This piece joins a robot's wrist joint to its panning camera head, which weighs 1.7 kg and has its centre 72 mm beyond this piece's end. Datum: the wrist axis and the face of the wrist's output flange.

- Flange: 19.96 mm pilot, six M3 threads on a 30 mm circle. Behind it a fixed 62 mm drum reaches back 33 mm to a barrel of 36 mm radius.
- A fixed M4 cap head, 24 mm from the axis and standing 3 mm proud of the flange face, must stop the wrist 3° beyond 110° each way.
- The pan axis crosses the wrist axis at right angles, 8 mm back from the flange face. Its spindle has a 40 mm flange, a 15.96 mm pilot and four M3 screws on a 31 mm circle.
- The tilted camera pod dips 49 mm below that spindle flange and swings over the barrel.
- A pan stop is needed 27 mm from the pan axis, for 93 N.
- Wires pass through both axes and are tied between them, under a cover held by four M3 screws.
- 150 a year.

The pod sets the length: 36 mm of barrel plus 49 mm of dip is 85 mm, so the top face stands 88 mm above the wrist axis.

I mill the neck from 6061-T6 block, because both bearing axes depend on its faces. A 72 mm ring with a 63 mm bore slips over the fixed drum and hides the joint. Inside it a 4 mm web with a pilot bore takes the six flange screws. An arc-shaped groove, 7.6 mm wide, runs round the M4 head, and its ends are the wrist's stops.

Above the ring a pocket with 3.5 mm side walls leads the wires from one axis to the other. It is open on one side for tying them. The top is 11 mm thick, with a 16 mm pilot bore and four M3 threads for the spindle. A 2 mm hole, 5.5 mm deep, takes a pin as the pan stop.

Held level, the head loads the wrist with 1.7 × 9.81 × 0.16 = 2.7 N m.

The part in build123d (millimetres):

```python
"""Neck. The wrist axis is z, with the output flange's face at z = 0 and the drum toward -z; x points up to the pan spindle."""

import math
from functools import cache
from types import SimpleNamespace as Sizes
from build123d import *

CUT = Mode.SUBTRACT
X, Y, Z = Vector(1, 0, 0), Vector(0, 1, 0), Vector(0, 0, 1)
ALONG_X = Plane.YZ
SIDES = (-1, 1)
CENTRE = [(0, 0)]


def polar(radius, angle):
    return radius * math.cos(math.radians(angle)), radius * math.sin(math.radians(angle))


def bolt_circle(diameter, count, first=None):
    return [polar(diameter / 2, (180 / count if first is None else first) + 360 * k / count) for k in range(count)]


PITCH = {2: 0.4, 2.5: 0.45, 3: 0.5, 4: 0.7, 5: 0.8, 6: 1, 8: 1.25}
CLEAR = {2: 2.4, 2.5: 2.9, 3: 3.4, 4: 4.5, 5: 5.5, 6: 6.6, 8: 9}
CAP_HEAD = {2: 3.8, 2.5: 4.5, 3: 5.5, 4: 7, 5: 8.5, 6: 10, 8: 13}  # ISO 4762
LEAD_IN = 0.4
PUSH = 0.02
SHOULDER_Y, SHOULDER_Z, LOWER_LENGTH, UPPER_LENGTH, NECK_LENGTH = -180, 330, 600, 500, 88  # the neck lets the tilted pod pass over the wrist
LOWER_LEAN = 16
UPPER_LEAN = -18
RANGES = {"shoulder": (-62, 38), "elbow": (-45, 135), "wrist": (-92, 128), "pan": (-175, 175), "tilt": (-50, 40)}
OVERRUN = 3  # from the end of a range to its hard stop
LOWER = Sizes(x=8, width=60, depth=50)
UPPER = Sizes(x=-46, width=42, depth=42)
NECK = Sizes(x=1, width=46, depth=46)
EDGE = 5
CHANNEL = 14
POCKET_FROM = 42
END_BLOCK = 11
POCKET_R = 6.5
LUG = Sizes(link=LOWER, d=94, stub=150, z0=-39, x=-1, web=6, cavity=56)
WRIST_END = Sizes(link=UPPER, d=72, stub=125, z0=11, x=-14, dome=5, cavity=60)
NECK_END = Sizes(link=NECK, d=72, stub=NECK_LENGTH, z0=-30, x=8, dome=1, web=4, cavity=38)
LID_T = 3
LUG_SEAM, LUG_POCKET = 54, 67
GEAR_14 = Sizes(d=62, body=55, length=22, out=39, pilot=20, bore=14.05, fix=bolt_circle(56, 8), fix_m=3, screws=bolt_circle(30, 6), m=3, stop=(24, 0), stop_m=4)


def face_z(end):
    """Where the cover meets a link end."""
    return end.z0 + end.link.width - (LID_T if end is LUG else EDGE)


def cover_screws(end):
    return [(x, s * (end.link.depth / 2 - 7.5)) for x in (*((LUG_SEAM - 6, LUG_SEAM + 7) if end is LUG else [36.5]), end.stub - 5.5) for s in SIDES]


PAN_PIN = 2
PAN_STOP = polar(27, 135)
SPINDLE_SUNK = bolt_circle(31, 4)


def frame(origin, z_dir=Z, x_dir=None):
    return Plane(origin, x_dir=x_dir or (Y if abs(z_dir.X) > 0.9 else Z if abs(z_dir.X) > 0.1 else X), z_dir=z_dir).location


def point(place, x=0, y=0, z=0):
    return (place * Pos(x, y, z)).position


def way(place, x=0, y=0, z=0):
    return point(place, x, y, z) - place.position


UP_LOWER, UP_UPPER = (Vector(0, *polar(1, 90 - a)) for a in (LOWER_LEAN, UPPER_LEAN))
SHOULDER = Vector(0, SHOULDER_Y, SHOULDER_Z)
ELBOW = SHOULDER + UP_LOWER * LOWER_LENGTH
WRIST = ELBOW + UP_UPPER * UPPER_LENGTH
AT_WRIST = frame(WRIST + X * WRIST_END.x, -X, -UP_UPPER)
AT_NECK = frame(WRIST + X * NECK_END.x, X, Z)


def rod(d, z0, z1, at=CENTRE, plane=Plane.XY, mode=Mode.ADD):
    with BuildSketch(plane.offset(z0)) as sketch:
        with Locations(*at):
            Circle(d / 2)
    extrude(sketch.sketch, amount=z1 - z0, dir=plane.z_dir, mode=mode)


def bore(d, z0, z1, at=CENTRE, plane=Plane.XY):
    rod(d, z0, z1, at, plane, CUT)


def block(x0, x1, y0, y1, z0, z1, radius=0, plane=Plane.XY, mode=Mode.ADD):
    with BuildSketch(plane.offset(z0)) as sketch:
        with Locations(((x0 + x1) / 2, (y0 + y1) / 2)):
            Rectangle(abs(x1 - x0), abs(y1 - y0))
        if radius:
            fillet(sketch.vertices(), radius)
    extrude(sketch.sketch, amount=z1 - z0, dir=plane.z_dir, mode=mode)


def pocket(x0, x1, y0, y1, z0, z1, radius=0, plane=Plane.XY):
    block(x0, x1, y0, y1, z0, z1, radius, plane, CUT)


def tap(m, z0, z1, at=CENTRE, plane=Plane.XY):
    """Blind threads from z0 to z1, with the core hole three pitches deeper."""
    bore(m, z0, z1, at, plane)
    bore(m - PITCH[m], z0, z1 + math.copysign(3 * PITCH[m], z1 - z0), at, plane)


def cone(d, z, depth, at=CENTRE, plane=Plane.XY):
    """A 90 degree cone, d across at z, that narrows toward z + depth."""
    radii = (d / 2, d / 2 - abs(depth))
    with Locations(*(plane.location * Pos(u, v, z + depth / 2) for u, v in at)):
        Cone(*(radii if depth > 0 else radii[::-1]), abs(depth), mode=CUT)


def seat(d, z0, z1, at=CENTRE, plane=Plane.XY):
    """A fitting bore with a lead-in at z0."""
    bore(d, z0, z1, at, plane)
    cone(d + 2 * LEAD_IN, z0, math.copysign(2 * LEAD_IN, z1 - z0), at, plane)


def shifted(points, u, v):
    return [(x + u, y + v) for x, y in points]


def keyhole(end, z):
    with BuildSketch(Plane.XY.offset(z)) as sketch:
        Circle(end.d / 2)
        Rectangle(end.stub, end.link.depth, align=(Align.MIN, Align.CENTER))
        fillet([v for v in sketch.vertices() if 0 < v.X < end.stub - 1], 12)
    return sketch.sketch


def pocket_half(end):
    return end.link.depth / 2 - 3.5


def output_bores(end, gear, z0, at_gear, at_end, joint):
    """Room for the reducer, its bolt circle, the cable's way, and the groove whose ends meet the stop screw's head just past the range."""
    top = face_z(end)
    bore(gear.d + 1, z0, 0)
    seat(gear.pilot, 0, end.web)
    bore(end.cavity, end.web, top)
    bore(CLEAR[gear.m], 0, end.web, gear.screws)
    pocket(0, (LUG_POCKET if end is LUG else POCKET_FROM) + 14, -CHANNEL / 2, CHANNEL / 2, end.web, top)
    past = OVERRUN - math.degrees(0.3 / gear.stop[0])
    head = point(at_end.inverse() * at_gear, *polar(*gear.stop))
    first, last = sorted(math.degrees(math.atan2(head.Y, head.X)) - q * way(at_end, z=1).X for q in RANGES[joint])
    with BuildSketch() as groove:
        with BuildLine(mode=Mode.PRIVATE):
            arc = CenterArc((0, 0), gear.stop[0], first - past, last - first + 2 * past)
        SlotArc(arc, CAP_HEAD[gear.stop_m] + 0.6)
    extrude(groove.sketch, amount=gear.stop_m - 0.5, dir=Z, mode=CUT)
    tap(3, top, top - (8.5 if end is LUG else 6.5), cover_screws(end))


@cache
def make_neck():
    top, half, under = face_z(NECK_END), pocket_half(NECK_END), NECK_LENGTH - END_BLOCK
    with BuildPart() as part:
        extrude(keyhole(NECK_END, NECK_END.z0), amount=top - NECK_END.z0)
        output_bores(NECK_END, GEAR_14, NECK_END.z0, AT_WRIST, AT_NECK, "wrist")
        pocket(POCKET_FROM, under, -half, half, NECK_END.z0 + 3, top, POCKET_R)
        seat(16, NECK_LENGTH, under - 1, [(0, -NECK_END.x)], ALONG_X)
        bore(3, NECK_LENGTH, under - 1, shifted(SPINDLE_SUNK, 0, -NECK_END.x), ALONG_X)
        bore(PAN_PIN + PUSH, NECK_LENGTH, NECK_LENGTH - 5.5, [(-PAN_STOP[1], PAN_STOP[0] - NECK_END.x)], ALONG_X)
    return part.part


result = make_neck()
```
